Hot culture medium leaves a laboratory bottle through hose ports in a steel disc under its screw cap. Design the port.

The disc is stainless 316, 6 thick; call its upper face z = 0. It has five seats reamed to 6.0: four on a 15 square and one in the middle, so the nearest neighbours are 10.6 apart. Ports are put in from above and joined to the disc for good, without a crevice on the medium's side. A silicone hose of 4.8 bore and 8 outside is pushed on above the disc, and another below it as a dip tube. The middle port is the bottle's vent: its upper hose leads to an air filter, and it has no dip tube.

Suction is slight. The assembly is sterilised at 121 °C again and again, and hoses are pulled off by hand each time. We need 250 a year.

The port is a tube with a barb at each end, turned from stainless 316 so that it can be welded to the disc.

Everything below the shoulder must pass the 6.0 mm seat. The lower barb's ridge is therefore 5.95 mm, the same as the spigot that fills the seat. The spigot stands 1 mm out below the disc, which gives an edge to weld all round on the medium's side and closes the gap there.

Both barbs have a 5.2 mm root and a 5.95 mm ridge, so they stretch the 4.8 mm hose enough to hold and still let go by hand. A 3.5 mm bore runs right through, drilled from both ends.

Above the disc the body is 8 mm across, then a collar of 9.5 mm, on which the upper hose stops. The collar also gives the lathe a grip for the second end. Neighbouring collars stay 1.1 mm apart.

The model, in build123d:

```python
"""Cap port. z = 0 bears on the disc."""

from build123d import *

PORT_D = 8
PORT_H = 22
DISC_H = 6
PORT_COLLAR = (9.5, 9)
HOSE_BORE = 4.8
BARB_D, BARB_RIDGE, BARB_NECK, BARB_L, BARB_BORE = 5.2, 5.95, 4, 9, 3.5


def turned(*points, mode=Mode.ADD):
    """A body of revolution about z through the points (radius, z)."""
    with BuildSketch(Plane.XZ) as section:
        Polygon(*points, align=None)
    revolve(section.sketch, Axis.Z, mode=mode)


def barb(z, way):
    """The outline of a hose barb that starts at z, from its root to its bore."""
    ridge, tip = z + way * BARB_NECK, z + way * BARB_L
    return [(BARB_D / 2, z), (BARB_D / 2, ridge), (BARB_RIDGE / 2, ridge), (BARB_RIDGE / 2, ridge + way * 0.5), (HOSE_BORE / 2 - 0.2, tip), (BARB_BORE / 2, tip)]


collar, waist = PORT_COLLAR[0] / 2, PORT_H - PORT_COLLAR[1]
with BuildPart() as p:
    turned(*reversed(barb(-DISC_H - 1, -1)), (BARB_RIDGE / 2, -DISC_H - 1), (BARB_RIDGE / 2, 0), (PORT_D / 2, 0), (PORT_D / 2, waist), (collar, waist), (collar, PORT_H), *barb(PORT_H, 1))

result = p.part
```
